The crank end of a scissor jack's screw needs a pivot that hinges two arms and takes the screw's thrust. A 17 mm neck of the screw turns in it, square to the hinge axis. On the outer side a steel ring, 33 mm across, presses on it with up to 27 kN; on the inner side a 5 mm cross pin in the screw pushes it lightly outward when the jack is folded empty. Along the hinge, from the screw's axis, the upper arm's walls are at 17.5 to 19.5 mm on each side and the lower arm's at 19.8 to 21.8 mm. It enters through the ears from one side and must be held there for good. Yearly need: 100,000.

Ring and cross pin both need a flat face square to the screw, so the barrel is milled flat on two sides, 18 mm apart. The flats run 17.3 mm each way from the screw, just enough for the 33 mm ring, and leave the barrel round where it turns in the ears.

The barrel is 28 mm thick and the neck hole 17.5 mm, which leaves about 5 mm of metal beside the hole at its middle. That is the weak section and the one to watch in the load test.

Insertion from one side asks for a step: the barrel fills large holes in two walls, and a 17 mm journal carries the other two. Both ends are staked over the ears with 0.2 mm to spare, so the arms stay free.

I use 16MnCr5, cold-headed, then drilled and milled. Heading strengthens it, and leaving it unhardened allows the staking.

CAD program (CadQuery, mm):

```python
"""Plain trunnion."""

import cadquery as cq

SIDE_PLAY = 0.3
SHEET = 2
UPPER_WIDTH = 39
LOWER_WIDTH = UPPER_WIDTH + 2 * (SIDE_PLAY + SHEET)
BARREL_D, BARREL_END, TRUNNION_EDGE, TRUNNION_FILLET = 28, 26, 0.8, 0.5
JOURNAL_D, STAKE_D, STAKE_H, NOSE_D, NOSE_H, CUP_D, CUP_DEPTH = 17, 21, 1.5, 15, 3.5, 9, 8
BARREL_SHOULDER = UPPER_WIDTH / 2 - SHEET - 0.2
JOURNAL_END = LOWER_WIDTH / 2 + 0.2
NOSE_END = JOURNAL_END + STAKE_H + NOSE_H
NIBS, NIB_W, NIB_H, NIB_L, NOTCH_DEPTH = 6, 3, 1, 1.5, 0.6  # staked down from the rim of the barrel's end
SEAT_X, NECK_HOLE_D = 9, 17.5  # the plain trunnion's two flats, for seat ring and stop pin
SPOT_FACE_R = 0.8


def turned(profile):
    """A solid of revolution about z, from (radius, z) corners."""
    return cq.Workplane("XZ").polyline(profile).close().revolve(360, (0, 0, 0), (0, 1, 0))


def trunnion():
    """A stepped pin: the barrel passes the large holes of the ears and the hollow journal the small ones; both ends are staked."""
    stake, nib_z = JOURNAL_END + STAKE_H, -JOURNAL_END - NIB_L
    cup_z = NOSE_END - CUP_DEPTH
    body = turned([(0, -BARREL_END), (BARREL_D / 2, -BARREL_END), (BARREL_D / 2, BARREL_SHOULDER), (JOURNAL_D / 2, BARREL_SHOULDER),
                   (JOURNAL_D / 2, JOURNAL_END), (STAKE_D / 2, JOURNAL_END), (STAKE_D / 2, stake), (NOSE_D / 2, stake), (NOSE_D / 2, NOSE_END),
                   (CUP_D / 2, NOSE_END), (CUP_D / 2, cup_z), (0, cup_z)])
    body = body.edges("<Z or >Z").fillet(TRUNNION_EDGE)
    body = body.edges().filter(lambda e: abs(e.Center().z - BARREL_SHOULDER) < 1e-3).fillet(TRUNNION_FILLET)
    body = body.edges().filter(lambda e: abs(e.Center().z - cup_z) < 1e-3).fillet(TRUNNION_FILLET)

    rim = cq.Workplane("XY", origin=(0, 0, nib_z)).polarArray(BARREL_D / 2, 0, 360, NIBS)
    nibs = rim.rect(2 * NIB_H, NIB_W).extrude(NIB_L, combine=False)
    notches = rim.rect(2 * NOTCH_DEPTH, NIB_W).extrude(-BARREL_END, combine=False)
    return body.union(nibs).cut(notches)


neck_hole = cq.Workplane("YZ").circle(NECK_HOLE_D / 2).extrude(BARREL_D, both=True)
seat = (
    cq.Workplane("XY")
    .box(BARREL_D, 2 * BARREL_D, 2 * BARREL_END, centered=(False, True, False))
    .edges("|Y")
    .fillet(SPOT_FACE_R)
    .translate((SEAT_X, 0, -BARREL_SHOULDER))
)

result = trunnion().cut(neck_hole).cut(seat).cut(seat.mirror("YZ"))
```
